On our walking exoskeleton a metal bracket stands outside each of the wearer's knees. Design the cushion between the two.

Measure from the knee axis, X rearward and Y up the thigh. The bracket's inner face is flat and runs from X −52 to 41 and Y −24 to 70. Its rear edge slants from (24, −24), a corner rounded to 24 mm radius, to (33, 37), then steps out to X 41 and runs up to Y 70. A 23 mm bearing bore opens at the origin, with a steel shaft end 2 mm below the face.

The left and right bracket faces are 500 mm apart, and the wearer's legs need most of that. Expect a knee to lean on the cushion with up to about 100 N, through clothing, indoors. We need 40 a year.

The knee must not meet the bearing bore or the bracket's rear edge. A plain disc, 72 mm across and centred at (2, 16), has no left or right hand. It shields the knee from the bore, but from only the middle of the rear edge. Below Y −13 and above Y 34 the edge stays bare, and the disc ends 29 mm short of its top corner. So the pad follows the edge instead.

I cut it from foam sheet, 80 mm wide, 94 high and 10 thick. It covers the bore and leaves at least 12 mm of glued face all round it. It also reaches 8 mm or more rearward past the slanted edge, and 5 mm past the upper edge as far as Y 64, and less round the top corner, so the leg meets foam there first. At the upper edge 8 mm would be too much: with the shank set to its shortest and the knee fully bent, the shank's cover swings up to about 8 mm from the bracket. The pad leaves it 3 mm. Turned over, the same flat shape fits the other knee.

At 100 N the mean pressure is 100 / 6,050 = 0.017 MPa, and twice that if the round of the knee bears on only half of the pad. Soft cushion foam goes nearly flat under that, so the sheet must be a firmer closed-cell foam, such as EVA, that gives about a quarter of its thickness at 0.03 to 0.05 MPa. Two pads leave 480 mm between them. The bracket's face is unbroken apart from the bore, so glue holds the pad and no screw head lies near the skin.

CAD program (CadQuery, mm):

```python
"""Knee pad, drawn about a point that lies at (2, 16) from the knee axis. Turned over, it fits the other knee."""

import cadquery as cq

KNEE_PAD_AT, KNEE_PAD_T = (2, 16), 10
KNEE_PAD = [  # from the knee axis; it overhangs the bracket's rear edge, but at the top clears the shank's cover when the knee is bent
    (-34, -24, 26), (32, -24, 20), (38, 16), (46, 35), (46, 70, 6), (6, 70, 20), (-34, 34, 20)]


def pad(points, low, high):
    """A plate from low to high, its outline through (x, y) or (x, y, corner radius)."""
    body = (
        cq.Workplane("XY")
        .workplane(offset=low)
        .polyline([p[:2] for p in points])
        .close()
        .extrude(high - low)
    )
    for x, y, r in (p for p in points if len(p) > 2):
        corner = cq.selectors.NearestToPointSelector((x, y, (low + high) / 2))
        body = body.edges("|Z").edges(corner).fillet(r)
    return body


points = [(x - KNEE_PAD_AT[0], y - KNEE_PAD_AT[1], *r) for x, y, *r in KNEE_PAD]
thickness = KNEE_PAD_T

result = pad(points, -thickness / 2, thickness / 2)
```
